Six drink nozzles must hang in a row under a steel shelf, all aimed into one cup. Design the piece that holds them.

Origin: the point on the shelf's underside above the middle of the pouring line. The nozzles are 8 mm stainless tubes at y = -30 to +30, 12 mm apart. Each runs level along x, 20 mm below the shelf. It comes from its hose at x = 80 and is straight as far as x = 16, where it bends down to its mouth at x = 0.

The 2 mm shelf has two 4.5 mm holes at x = 36, y = ±30, and screws can be put in only from above. A cup passes 85 mm below the shelf. Each hose may tug with 20 N when a technician changes it. Hot coffee, milk and syrup will drip and steam here all day. One per kiosk, 200 a year.

The nozzles must stay aimed when hoses are tugged, and everything gets wet, so I use stainless 304 throughout and weld the tubes in. The plate is laser-cut from 4 mm sheet and folded once.

One leg lies under the shelf and is 28 mm long. It has M4 threads at x = 36, y = ±30. At 4 mm thick it holds more than five turns, so no loose nuts hang above the drinks.

The other leg drops 34 mm, at x = 51 to 55. There it grips the straight part of each tube, well away from the bend, and stays 51 mm above the cup. Its six holes are 8.2 mm for 8 mm tubes, with their centres 20 mm down. A 4 mm slit opens each hole to the lower edge. The plate is 84 mm wide, which leaves 12 mm beyond the centres of the outer tubes.

CAD program (FreeCAD, mm):

```python
"""Nozzle plate. A comb: each nozzle's hole is slit open to the lower edge.
Here x = 0 is the hanging leg's face toward the hoses, at x = 55 in the brief; y and z are the brief's."""

import math
import FreeCAD as App
import Part
from FreeCAD import Vector


def grid(us, vs):
    return [(u, v) for u in us for v in vs]


def row(first, pitch, count):
    return [first + pitch * k for k in range(count)]


def both(middle, half):
    return (middle - half, middle + half)


def about(middles, points):
    """The pattern of points, repeated round each middle."""
    return [(m[0] + u, m[1] + v) for m in middles for u, v in points]


M4 = 4
PLATE = 2
HEAVY = 4
SHELF = 1090
LINE = 150  # y of the front stations
POUR_X = 805
NOZZLE_D = 8
NOZZLE_Z = 1068
NOZZLE_Y, NOZZLE_PLATE_X = row(LINE - 30, 12, 6), POUR_X + 55
NOZZLE_SCREWS = grid((NOZZLE_PLATE_X - 19,), both(LINE, 30))


def strip(length, edge, t, y):
    """Section of a sheet bent at the origin, on the plane at y. The inside radius is one thickness."""
    bend = 2 * t  # outside radius
    outer_mid = -bend + bend * math.cos(math.pi / 4)
    inner_mid = -bend + t * math.cos(math.pi / 4)
    a, b, c, d = Vector(0, y, edge), Vector(0, y, -bend), Vector(-bend, y, 0), Vector(-length, y, 0)
    e, f, g, h = Vector(-length, y, -t), Vector(-bend, y, -t), Vector(-t, y, -bend), Vector(-t, y, edge)
    edges = [
        Part.LineSegment(a, b).toShape(),
        Part.Arc(b, Vector(outer_mid, y, outer_mid), c).toShape(),
        Part.LineSegment(c, d).toShape(),
        Part.LineSegment(d, e).toShape(),
        Part.LineSegment(e, f).toShape(),
        Part.Arc(f, Vector(inner_mid, y, inner_mid), g).toShape(),
        Part.LineSegment(g, h).toShape(),
        Part.LineSegment(h, a).toShape(),
    ]
    return Part.Face(Part.Wire(edges))


ys, z, edge = [y - LINE for y in NOZZLE_Y], NOZZLE_Z - SHELF + PLATE, -34
start, end = both(0, 42)
plate = strip(28, edge, HEAVY, start).extrude(Vector(0, end - start, 0))

cutters = []
for y in ys:
    cutters.append(Part.makeCylinder((NOZZLE_D + 0.2) / 2, HEAVY, Vector(0, y, z), Vector(-1, 0, 0)))
    cutters.append(Part.makeBox(HEAVY, HEAVY, z - edge, Vector(-HEAVY, y - HEAVY / 2, edge)))
for x, y in about([(-NOZZLE_PLATE_X, -LINE)], NOZZLE_SCREWS):
    cutters.append(Part.makeCylinder(M4 / 2, HEAVY, Vector(x, y, -HEAVY)))

result = plate.cut(cutters).removeSplitter()
Part.show(result)
```
